A loose nut joins a fixed water leg to a faucet inlet, 3/4-14 NPSM male with a flat end, without turning either. Measured up from the underside of the leg's flange, the flange (24.2 mm across) reaches 3 mm and a 24 mm rubber gasket 5 mm; the inlet must be able to press the gasket down to 4.5 mm, with some reserve for a worn one. Under the flange is a 21.7 mm collar. The nut has to be slipped on from the leg's far end, over a 21.8 mm shoulder and along an 18 mm tube with two 45 degree bends of 13 mm centre-line radius. Fitters pull it up with an ordinary spanner, normally to 10 N m and at worst 20. It stands in view on an expensive faucet in a wet room, and 6,000 a year are wanted.

The nut has to pass the shoulder yet catch the flange, which leaves a narrow window for its lip. A 22.2 mm hole clears the shoulder by 0.2 mm a side and overlaps the flange by 1.0 mm. The lip is only 2 mm thick and the bore widens above it, which helps it round the bends. A plain 24.6 mm seat surrounds the flange.

The nut is 13 mm high. Its thread is cut 8 mm deep, down to the flange's top face, and is full for about 7.1 mm. The inlet meets the gasket at 6.0 mm and needs 6.5, so it stops on rubber.

Hexagon bar in CW617N brass, 28.6 mm across flats, suits a 1-1/8 in spanner. That leaves 1.1 mm of wall outside the thread at the flats. At 20 N m, about 4.8 kN with friction of 0.15, the thread's wedging puts some 60 MPa of hoop stress there, which the brass bears. Slugs are sawn, turned from both ends, tumbled, polished and chromed. The corners are turned blunt to 32.2 mm.

The part in FreeCAD (millimetres):

```python
"""Union nut, thread upward. z = 0 is its lower face; the underside of the leg's flange lies on the lip at z = 2."""

import FreeCAD as App
import Part
from FreeCAD import Vector
from math import cos, radians, sin, tan

INCH = 25.4
OUTLET_D, OUTLET_MINOR = 26.3, 24.6  # 3/4-14 NPSM-2B, for the faucet's inlet
NUT_AF = (1 + 1 / 8) * INCH  # for a 1-1/8 in spanner
NUT_H, NUT_CORNER_D = 13, 32.2  # the corners are turned blunt
NUT_FACE_D, NUT_CHAMFER_ANGLE = 28.3, 30
NUT_BEVEL = (NUT_CORNER_D - NUT_FACE_D) / 2 * tan(radians(NUT_CHAMFER_ANGLE))
NUT_MOUTH_D = 26.7
NUT_THREAD_L = 8  # full past the top of the squeezed gasket, so the faucet's inlet stops on rubber; it runs out at the flange's face
LIP_D, LIP_T, LIP_EDGE = 22.2, 2, 0.3  # passes the shoulder and both bends, and catches the flange

lip, seat, bore, mouth = LIP_D / 2, OUTLET_MINOR / 2, OUTLET_D / 2, NUT_MOUTH_D / 2
face, corner, run_out = NUT_FACE_D / 2, NUT_CORNER_D / 2, NUT_H - NUT_THREAD_L

# chamfers and blunt corners outside; lead-in, thread, seat and lip inside
profile = [Vector(r, 0, z) for r, z in [
    (face, 0), (corner, NUT_BEVEL), (corner, NUT_H - NUT_BEVEL), (face, NUT_H),
    (mouth, NUT_H), (bore, NUT_H - (mouth - bore)), (bore, run_out + (bore - seat)), (seat, run_out),
    (seat, LIP_T), (lip, LIP_T), (lip, LIP_EDGE), (lip + LIP_EDGE, 0),
]]
turned = Part.Face(Part.makePolygon(profile + profile[:1])).revolve(Vector(0, 0, 0), Vector(0, 0, 1), 360)
turned = turned.rotated(Vector(0, 0, 0), Vector(0, 0, 1), 30)  # puts the seam on a flat, clear of the corners

hex_r = NUT_AF / cos(radians(30)) / 2
corners = [Vector(hex_r * cos(radians(a)), hex_r * sin(radians(a)), 0) for a in range(0, 360, 60)]
nut = Part.Face(Part.makePolygon(corners + corners[:1])).extrude(Vector(0, 0, NUT_H)).common(turned)

result = nut.removeSplitter()
Part.show(result)
```
